A 15 kg home robot stands partly on four swivel castors and has to cross 15 mm door sills going forward. Design the fork that holds the roller and gets it over. Heights are from the floor. The roller is 40 mm in diameter, 21.2 mm over its hubs, and turns on a 4 x 28 mm pin at height 20, trailing the swivel axis by 12. An 8 mm knurled steel stem with a 12 mm head comes up through the fork into a ball bearing, whose inner ring (10.6 mm outside) sits at 56. The fork swivels in a round well of 34.4 mm radius, open below, with its roof at 50 and a 16.8 mm hole above that. Each castor carries 22 N, and the robot can push it forward with 21 N. 120,000 a year.

A bare 40 mm roller stalls at a 15 mm sill, so the fork itself has to climb first. Round its foot I put a cone rising from 11 mm radius at height 4 to 33 mm at height 16, a slope of 29°. Dry PA6-GF30 slides at a friction of about 0.3 and so would need 22 N x tan 45° = 22 N, with only 21 available: the fork could stall on its cone. I therefore mould it in acetal, which slides at about 0.2 and needs 22 N x tan 40° = 18 N. The most that the push can overcome is 0.27, so this is to be tested on real sills. Once the foot is on the sill, the roller has only 4 mm left to climb, at 16.5 N. The rim keeps over 1 mm from the well.

Acetal too is tough enough for the knocks, and moulding makes cone, cheeks and stem boss in one piece. Acetal squeaks and wears on acetal, so I ask the roller's designer to mould the roller in PA6. The cheeks are 2.9 mm thick, and the back is open for the roller, with edges leaning 3° so that the mould halves shut cleanly. The pin holes are 3.92 mm and the stem bore is 7.9 at its waist, both to grip. A 10.4 mm neck touches only the bearing's inner ring.

The part in build123d (millimetres):

```python
"""Castor fork, moulded in acetal so that its cone slides up a sill."""

import math
from build123d import *

DECK = 3
DRAFT = 0.6
SHUT_OFF = 3  # the lean of an edge along which a mould's halves shut on each other
CORNER = 1.5
SMALL_CORNER = 1.2
BASE_Z = 16
WELL_R = 35
WELL_SEAT = 56
ROLLER_D, ROLLER_W, ROLLER_HOLE, TRAIL = 40, 20, 3.92, 12
FORK_Z, FORK_TOP = 42.5, WELL_SEAT - 0.6
FORK_W, FORK_L, FORK_MID = 28.4, 34, 4.5
SKID_FOOT, SKID_RIM = (11, 4), (33, BASE_Z)  # radius, z: a cone of 29 degrees
STEM_D = 8


def polar(r, angle):
    return r * math.sin(math.radians(angle)), -r * math.cos(math.radians(angle))


def slope(length, angle=DRAFT):
    return abs(length) * math.tan(math.radians(angle))


def profile(points, plane=Plane.XY):
    """A polygon; a third number at a corner rounds it."""
    with BuildSketch(plane) as sketch:
        Polygon(*[p[:2] for p in points], align=None)
        for x, y, radius in (p for p in points if len(p) > 2):
            fillet(sketch.vertices().sort_by_distance((x, y, 0))[0], radius)
    return sketch.sketch


def turned(points, start=180, end=540):
    """A profile of (radius, z) revolved about z, between two angles round the body."""
    with BuildPart() as body:
        revolve(profile(points, Plane((0, 0, 0), x_dir=polar(1, start), z_dir=polar(1, start - 90))), Axis.Z, end - start)
    return body.part


def ring(inner, outer, low, high, *arc):
    return turned([(inner, low), (outer, low), (outer, high), (inner, high)], *arc)


def rod(d, low, high):
    return ring(0, d / 2, low, high)


def peg(d, root, tip, draft=DRAFT):
    """A drafted round post or pocket, d across at its tip."""
    return turned([(0, root), (d / 2 + slope(tip - root, draft), root), (d / 2, tip), (0, tip)])


def block(length, width, root, tip, radius=0.0, draft=DRAFT):
    """A drafted block or pocket, length x width at its root."""
    with BuildPart() as body:
        with BuildSketch(Plane.XY.offset(root)):
            RectangleRounded(length, width, radius) if radius else Rectangle(length, width)
        extrude(amount=tip - root, taper=draft) if tip > root else extrude(amount=root - tip, dir=(0, 0, -1), taper=draft)
    return body.part


def put(shape, places, mode=Mode.ADD):
    with Locations(*places):
        add(shape, mode=mode)


def cut(shape, places=((0, 0),)):
    put(shape, places, Mode.SUBTRACT)


def round_roots(part, radius):
    """Rounds the corners in which the last feature meets what was there."""
    fillet(part.edges(Select.NEW), radius)


def pocket(solid, floor, radius):
    """A pocket, rounded along its floor."""
    return solid.fillet(radius, solid.edges().filter_by_position(Axis.Z, floor - 0.01, floor + 0.01))


def behind_fork():
    """All that lies behind the fork's open back, which leans for the mould's shut-off."""
    back, low, top = FORK_MID + FORK_L / 2, SKID_FOOT[1], FORK_Z + DECK
    with BuildPart() as behind:
        extrude(profile([(back, low), (WELL_R + 1, low), (WELL_R + 1, top), (back - slope(top - low, SHUT_OFF), top)], Plane.YZ), WELL_R, both=True)
    return behind.part


def waisted(d, low, high, flat=None):
    """A bore that two core pins form; it is narrowest where they meet."""
    with BuildPart() as hole:
        with BuildSketch(Plane.XY.offset((low + high) / 2)):
            Circle(d / 2)
            if flat:
                with Locations((flat, 0)):
                    Rectangle(d, d, mode=Mode.SUBTRACT)
        extrude(amount=(high - low) / 2, both=True, taper=-DRAFT)
    return hole.part


(a, low), (b, high) = SKID_FOOT, SKID_RIM
back = FORK_MID + FORK_L / 2
with BuildPart() as fork:
    put(block(FORK_W, FORK_L, low, FORK_Z + DECK, 3), [(0, FORK_MID)])
    cut(turned([(0, low), (b, low), (b, high + 1), (a, low + 1), (0, low + 1)]))
    add(turned([(0, low), (a, low), (b, high), (b - 0.1, high + 1.6), (b - 2.8, high + 1.6), (a - 0.7, low + 2.7), (0, low + 2.7)]))
    round_roots(fork, SMALL_CORNER)
    cut(behind_fork())
    add(peg(14, FORK_Z + 1, FORK_TOP))
    round_roots(fork, CORNER)
    add(peg(10.4, FORK_TOP - 1, WELL_SEAT))  # bears on the bearing's inner ring
    cut(pocket(block(ROLLER_W + 2.6, 2 * FORK_L, low, FORK_Z, 2), FORK_Z, SMALL_CORNER), [(0, back + DECK)])
    cut(waisted(STEM_D - 0.1, FORK_Z, WELL_SEAT))  # grips the stem's knurl
    cut(rod(ROLLER_HOLE, -20, 20), [Plane((0, TRAIL, ROLLER_D / 2), z_dir=(1, 0, 0)).location])

result = fork.part
```
